- Rear member of a parallelogram in a walking robot's leg. It keeps the knee block upright while the leg folds by 0 to 60°.
- Datum: lower pivot axis; y toward the upper pivot at (0, 25); z outward from the leg's middle plane.
- Lower end: turns on a fixed acetal journal of 4.96 mm, between faces at z = 12.2 and 13.8.
- Upper end: holds a pressed acetal sleeve of 5.04 mm, whose flange ends at z = 4.15. It runs in a slot that ends at z = 5.8 and 4.4 mm ahead of the pivot.
- Between z = 4 and 12, neighbours sweep up to 8 mm from the lower pivot and 6 mm from the upper, measured along the member.
- 30 N, push or pull, between the pivots.
- Indoors; 400 needed each year.

The two ends run in planes 8.05 mm apart, so this is a cranked bar. Bending it from sheet would leave the parallelism of the bores to springback, and 6061-T6 cracks in tight bends. It is milled from solid in two set-ups.

Both legs are 1.5 mm thick and 6 wide. They join in a step 3 mm thick, at y = 10.5 to 13.5, which stays clear of the neighbours at both ends.

The eyes are 8.6 mm across, so the upper one enters the slot with 0.1 mm to spare at its end. Both are bored 5 mm, which lets the journal run and grips the sleeve.

The weakest place is beside a bore, with 3.6 mm of metal left, and 3 mm at the faces, where the lead-ins widen the bore. Its section modulus is 1.25 mm³. If one end took the whole bending from the offset, the stress would be 30 x 8.05 / 1.25 = 193 MPa, below the alloy's 240 MPa yield.

The model, in CadQuery:

```python
"""Follower."""

import cadquery as cq

SHEET = 1.5
THICK_SHEET = 2
LEAD_IN = 0.3
PLAY = 0.1
SERVO_H = 21
SERVO_ROOM = 0.2  # room for a servo case that is over size
HORN_Z = 7.9
FLANGE_T = 0.8
END_PLAY = 0.3
IDLER_WALL = 3.5
IDLER_Z = -SERVO_H - SERVO_ROOM - IDLER_WALL
DRIVE_CHEEK_Z = HORN_Z - SHEET / 2
IDLER_CHEEK_Z = IDLER_Z - FLANGE_T - END_PLAY - SHEET / 2
YOKE_MID = (DRIVE_CHEEK_Z + IDLER_CHEEK_Z) / 2
LINK_L = 25
KNEE_SLOT = (2.8, 5.8)
FOLLOWER_W, FOLLOWER_EYE, FOLLOWER_HOLE, FOLLOWER_STEP, WASHER_T = 6, 8.6, 5, (10.5, 13.5), 0.5
SLEEVE_FLANGE = 1.3
SLEEVE_Z = KNEE_SLOT[0] + PLAY / 2
FOLLOWER_IN, FOLLOWER_OUT = SLEEVE_Z + SLEEVE_FLANGE, -YOKE_MID + THICK_SHEET + WASHER_T


def block(x, y, z):
    """A box between two values on each axis."""
    return cq.Workplane("XY").box(x[1] - x[0], y[1] - y[0], z[1] - z[0], centered=False).translate((x[0], y[0], z[0]))


def crank(outline, inner, outer, step):
    """A link whose lower leg lies in the outer plane and whose upper leg lies in the inner one."""
    across = (-LINK_L, LINK_L)
    return (
        outline
        .cut(block(across, (-LINK_L, step[0]), (inner, outer)))
        .cut(block(across, (step[1], 2 * LINK_L), (inner + SHEET, outer + SHEET)))
    )


def make_follower():
    """The rear member of a parallelogram, as long as the links."""
    eyes = [(0, 0), (0, LINK_L)]
    height = FOLLOWER_OUT + SHEET - FOLLOWER_IN
    outline = (
        cq.Workplane("XY", origin=(0, 0, FOLLOWER_IN))
        .moveTo(0, LINK_L / 2)
        .rect(FOLLOWER_W, LINK_L)
        .extrude(height)
        .union(
            cq.Workplane("XY", origin=(0, 0, FOLLOWER_IN))
            .pushPoints(eyes)
            .circle(FOLLOWER_EYE / 2)
            .extrude(height)
        )
        .edges("|Z")
        .filter(lambda e: abs(abs(e.Center().x) - FOLLOWER_W / 2) < 0.01)
        .fillet(2.2)
    )
    bores = cq.Workplane("XY").pushPoints(eyes).circle(FOLLOWER_HOLE / 2).extrude(FOLLOWER_OUT + 2 * SHEET)
    # reamed holes with a lead-in at each end
    return (
        crank(outline, FOLLOWER_IN, FOLLOWER_OUT, FOLLOWER_STEP)
        .cut(bores)
        .edges("%CIRCLE")
        .filter(lambda e: abs(e.radius() - FOLLOWER_HOLE / 2) < 0.01)
        .chamfer(LEAD_IN)
    )


result = make_follower()
```
